The trainer's head sits on a post that slides inside a steel column tube with a 3 mm wall. We need the piece on the tube's side that holds the height lock.

The lock is a bought index plunger: thread M16 × 1.5, 21 mm long, with an 8 mm pin that reaches 8 mm beyond the thread and retracts fully. The post's face lies 10 mm inside the tube's outer face, and its wall is 4 mm. The pin must pass right through that wall, and the thread must never touch the post.

An M8 set screw, 30 mm to the rear of the plunger at the same height, runs in a slot in the post and ends the travel. The pin bears up to 475 N along the column. The tube's flat side is 128 mm wide, and a cover lies 22 mm off it. We make 300 a year.

The tube's 3 mm wall would give the plunger two turns of thread, so the thread needs a thick pad. I saw it from S235 flat bar and weld it to the tube.

Thickness follows from the plunger. Its thread is 21 mm long and the post is 10 mm in, so anything under 11 mm lets the thread touch the post. Above 15 mm the pin no longer passes the 4 mm wall. At 12 mm the thread stops 1 mm short of the post, the pin goes 3 mm past the wall, and eight turns hold.

The block is 76 mm across the tube and 44 mm along it, offset so that both screws sit well inside: 15 mm of steel remains ahead of the M16 hole and 19 mm behind the M8. Both threads are drilled and tapped after welding, so heat can't pull them out of place. The rest stays a plain rectangle.

CAD program (FreeCAD, mm):

```python
"""Clamp block."""

import FreeCAD as App
import Part
from FreeCAD import Vector

STOP_U, CLAMP_BLOCK = -30, (76, 44, 12)  # height lock on the far side
PLUNGER_THREAD = 16

length, width, t = CLAMP_BLOCK
block = Part.makeBox(length, width, t, Vector(STOP_U / 2 - length / 2, -width / 2, 0))
drills = [Part.makeCylinder(d / 2, t + 1, Vector(x, 0, -0.5)) for x, d in ((0, PLUNGER_THREAD), (STOP_U, 8))]

result = block.cut(drills)
Part.show(result)
```
